- When power fails, a pin drops beside a robot joint's motor shaft. This part catches the pin and stops the rotor through a slipping clutch.
- It turns on a Ø30 shaft, between two friction linings, Ø30.2 to Ø46, pressed together with 225 N.
- The clutch slips at 3 N m.
- The pin is Ø5, parallel to the shaft, 38 mm from its axis. It travels 2.9 mm, and needs at least 0.7 mm of clearance at each end of its travel.
- The rotor turns at up to 3,560 rpm; the joint's gear is 120:1, and the joint may turn at most 0.8° before the pin catches.
- Room: radius 57 mm.
- Dry, warm, with some lining dust.
- 1,200 a year.

This piece alone is stopped dead, so it should weigh little; the rotor behind it slips on. It is a flat star 1.5 mm thick, which is also what the pin's 2.9 mm travel leaves after 0.7 mm at each end.

Four arms let the rotor turn at most 90° before one meets the pin, which is 90 / 120 = 0.75° at the joint. Three arms would allow 1°. The arms are 7 mm wide and reach 39.7 mm, just past the pin's centre.

At slip the pin pushes with 3 / 0.038 = 79 N. At the arm's root, 15 mm inward, that gives 79 × 15 / 12.25 mm³ = 97 MPa. The blow comes on top, and the pin strikes a narrow edge, so the steel is 42CrMo4, hardened and tempered to about 40 HRC. At full speed no arm can take the blow without yielding: at 3,560 rpm (373 rad/s) the star, with 9.8 × 10⁻⁶ kg m², carries 0.68 J, and an arm takes only about 0.05 J before it yields at 1,100 MPa. Wider arms wouldn't cure that: the Ø46 disc alone carries 0.29 J, for which an arm would have to be six times as wide. So the arm is meant to give. It bends at about 1,350 N, and takes the other 0.63 J in about half a millimetre. At that hardness it should bend and not crack, which glass-hard steel might. The bend widens one gap between arms to 90.8°, or 0.76° at the joint, so the next catch still comes in time. But the star must be changed after any catch above about 950 rpm (48° a second at the joint), where the blow passes 0.05 J, and the robot's service instructions must say so. Laser cutting suits a flat outline and needs no tool. The Ø46 disc covers the linings fully, and the Ø30.2 bore turns freely on the shaft.

CAD program (build123d, mm):

```python
"""Large brake star. Thin and light: it alone is stopped dead by the pin, and the rotor slips on between the linings."""

from collections import namedtuple
from build123d import *

MODULE = dict(
    name=("Large", "Medium", "Small"),
    barrel_d=(145, 111, 77), port_d=(142, 108, 75), blend=(4, 3, 3),
    nose_z=(15.5, 12, 9.5), axis_z=(106, 84, 56.5), port_x=(91, 70, 46),
    rim_z=(174, 130, 90.5), cap_z=(205, 161, 121), cap_edge=(6, 5, 4), cap_wall=(3, 2.5, 2),
    # keyhole coupling
    flange_d=(136, 102, 71), flange_t=(9, 7, 5.5), lip=(7, 6, 5), hub_d=(94, 72, 48),
    stud=(6, 4, 3), stud_l=(20, 16, 12), studs=(12, 12, 10), stud_circle=(114, 87, 60),
    keyhole_d=(12.5, 9.5, 7.5), twist=(10, 10, 12), lock=(3, 3, 2.5), lock_l=(8, 8, 6), stretch=(1.6, 1.2, 0.5), fitting_bore=(76, 56, 34),
    # webs and wire way in the side port
    pocket_d=(98, 74, 51), eye_d=(44, 36, 26), web=(5, 4, 3.5), webs=(8, 8, 6), way_w=(16, 12, 10), way_x=(61.5, 46, 30),
    # strain wave gear with its crossed roller bearing
    gear=(32, 25, 17), gear_d=(130, 98, 68), gear_z=(74, 58, 42), race_d=(98, 74, 50), race_w=(20, 16, 11),
    pitch_d=(81, 63, 43), spline_d=(109, 81, 54), spline_w=(14, 10, 7), pilot_d=(52, 40, 28),
    bolt=(5, 4, 3), bolt_l=(25, 20, 14), bolts=(12, 12, 8), bolt_circle=(119.5, 89.5, 61), bolt_sink=(5.5, 4.5, 3.5),
    drive=(8, 6, 4), drive_l=(20, 16, 12), drive_circle=(72, 56, 38),
    # The gears are rated at 2000 rpm, and bear a mean load of 280, 140 and 50 N m; at 80% the motors give 307, 134 and 32 N m without end.
    ratio=(120, 120, 100), rated=(180, 87, 25), peak=(430, 200, 55),
    # motor and its shaft
    bearing=("6005", "6804", "6802"), seat_d=(25, 20, 15), bearing_d=(47, 32, 24), bearing_w=(12, 7, 5),
    seal_d=(42, 28, 21), seal_w=(5, 4, 4), shaft_way=(33, 23, 18), web_z=(94, 72, 53),
    stator_d=(115, 85, 55), stator_bore=(74, 52, 32), stator_l=(39, 27, 16), winding=(7, 6, 3),
    shaft_d=(32, 25, 18), shaft_bore=(19.5, 16, 11), watts=(900, 450, 150), motor_nm=(3.2, 1.4, 0.4),
    # The bearings' spring holds the rotor on its front seat against the wave generator's thrust, 270, 162 and 65 N at peak torque
    preload_n=(300, 190, 80), preload_bore=(40.5, 27.4, 20.4),
    # Pin brake and slip clutch. Two linings with a friction of 0.35 slip at 3, 1.4 and 0.45 N m: 360, 168 and 45 N m at the joint,
    # over the full load and under the gear's peak
    clutch_d=(30, 24, 18), clutch_t=(2, 2, 1), star_d=(46, 37, 27), star_t=(1.5, 1.5, 1),
    spring_d=(38, 30, 24), spring_l=(6, 4, 2.5), spring_free=(12, 9, 6.5), spring_n=(225, 130, 57),
    clip_t=(1.5, 1.2, 1.2), clip_groove=(28.6, 22.9, 17), clip_land=(3, 2.2, 1.8),  # DIN 471
    pin_r=(38, 31, 21), solenoid_d=(19, 19, 12), solenoid_l=(16, 16, 12), solenoid_thread=(10, 10, 6), solenoid_pitch=(1, 1, 0.75), pin_d=(5, 5, 3),
    # carrier, encoders, cable tube and drive board
    room_d=(136, 103, 70), carrier_z=(149, 112, 79.5), carrier_t=(6, 5, 5), fix=(4, 3, 3), fix_l=(12, 10, 10), fix_r=(63, 47, 31.5),
    tube_d=(17, 15, 10), tube_bore=(15, 13, 8), tube_bearing=("6703", "6702", "6700"), tube_bearing_d=(23, 21, 15), tube_seal_d=(23, 21, 14),
    plate_d=(40, 33, 25), plate_screw=(3, 2.5, 2), plate_circle=(32, 26, 19.5), bush_bore=(7.2, 3.8, 3.8), bush_seat=(10, 6, 6), bush_d=(14, 8.5, 8.5),
    code_d=(42, 36, 26), code_bore=(28, 24, 18), reader_r=(33, 26, 20), lead_r=(53, 39, 25.6),
    bus_amps=(12, 4, 4), motor_amps=(21, 12, 3), motor_wire=("AWG14", "AWG18", "AWG24"), lead_l=((75, 55, 75), (60, 50, 65), (48, 45, 55)),
    twist_l=(190, 144, 108), port_tails=((35, 50), (27, 40), (23, 36)), centre_tails=((41, 27), (23, 26), (24, 25)),  # bus wires: in the tube, and to power and CAN
    bus_out=((-42, -2), (-28, -2), (-25, 9)),
    board_d=(112, 92, 66), spacer_l=(25, 20, 18), spacer_r=(47, 38, 27), standoff_l=(40, 35, 27), standoff_r=(56, 42, 28),
)
Module = namedtuple("Module", MODULE)
LARGE, MEDIUM, SMALL = (Module(*column) for column in zip(*MODULE.values()))
CLUTCH_PLAY = 0.2
STAR_ARMS = 4
s = LARGE

# 42CrMo4 at about 40 HRC: a catch at full speed bends an arm, which harder steel might crack. The star is then changed.
with BuildPart() as part:
    with BuildSketch() as star:
        Circle(s.star_d / 2)
        with PolarLocations(0, STAR_ARMS):
            Rectangle(s.pin_r + s.pin_d / 3, s.pin_d + 2, align=(Align.MIN, Align.CENTER))
        fillet(star.vertices(), 1.5)
        Circle((s.clutch_d + CLUTCH_PLAY) / 2, mode=Mode.SUBTRACT)
    extrude(amount=s.star_t)

result = part.part
```
